A port in each side of the vehicle lets a mechanic see, feel and oil the long chain that joins that side's two axles. This piece closes it against rifle ball from 100 m and more, and against splash. Take the port's centre as datum.

The side armour is 6 mm thick and has an opening 90 mm long and 74 high. In it lies a sponge seal of 88 × 72, bonded to this piece. The seal is 9 mm thick when free and must be squeezed to 6. M8 threads lie in the wall behind, 50 mm above and below the datum, and the armour has a 9 mm hole over each.

The tyres' inner faces run 27 mm outside the armour, with a gap of only 106 mm between the two tyres at axle height. The piece must come off with the wheels on. 120 a year, two per vehicle.

The tyres decide how this comes off. It can't pass straight out between them, so it has to move outward and then up in the 27 mm behind them. A flat plate of 6 mm needs 15 mm for that, including the 9 mm by which the seal leaves its opening.

It measures 110 × 124 mm. That laps the armour by 10 mm at each end and 25 mm above and below, so no straight shot finds the opening's edge. The greater height makes room for the two 9 mm screw holes, 100 mm apart, in solid overlap outside the seal. Resting on the armour, the plate squeezes the seal to exactly the armour's 6 mm.

I use the same 450 HB wear steel as the side armour, laser cut with 20 mm corners and painted. It is sold for wear and has no ballistic rating, so whether 6 mm stops the ball is still open: a sample must be shot at from 100 m before the covers are made.

The part in FreeCAD (millimetres):

```python
"""Chain cover. With it off, the middle of the long chain's span is seen, felt and oiled while the chain is tensioned."""

import FreeCAD as App
import Part
from FreeCAD import Vector

ARMOUR = 6
CHAIN_PORT_Z = 270
COVER = (110, 124)
COVER_SCREWS = [(0, CHAIN_PORT_Z + s * (COVER[1] / 2 - 12)) for s in (1, -1)]
CLEAR = {3: 3.4, 4: 4.5, 5: 5.5, 6: 6.6, 8: 9, 10: 11, 12: 12.5, 20: 22}  # clearance holes


def holes(points, d):
    """Round holes, as cylinders to be cut."""
    return [Part.makeCylinder(d / 2, ARMOUR + 2, Vector(x, y, -1)) for x, y in points]


cover = Part.makeBox(COVER[0], COVER[1], ARMOUR, Vector(-COVER[0] / 2, -COVER[1] / 2, 0))
corners = [e for e in cover.Edges if e.BoundBox.ZLength > ARMOUR / 2]
cover = cover.makeFillet(20, corners)
cover = cover.cut(holes([(y, z - CHAIN_PORT_Z) for y, z in COVER_SCREWS], CLEAR[8]))

result = cover
Part.show(result)
```
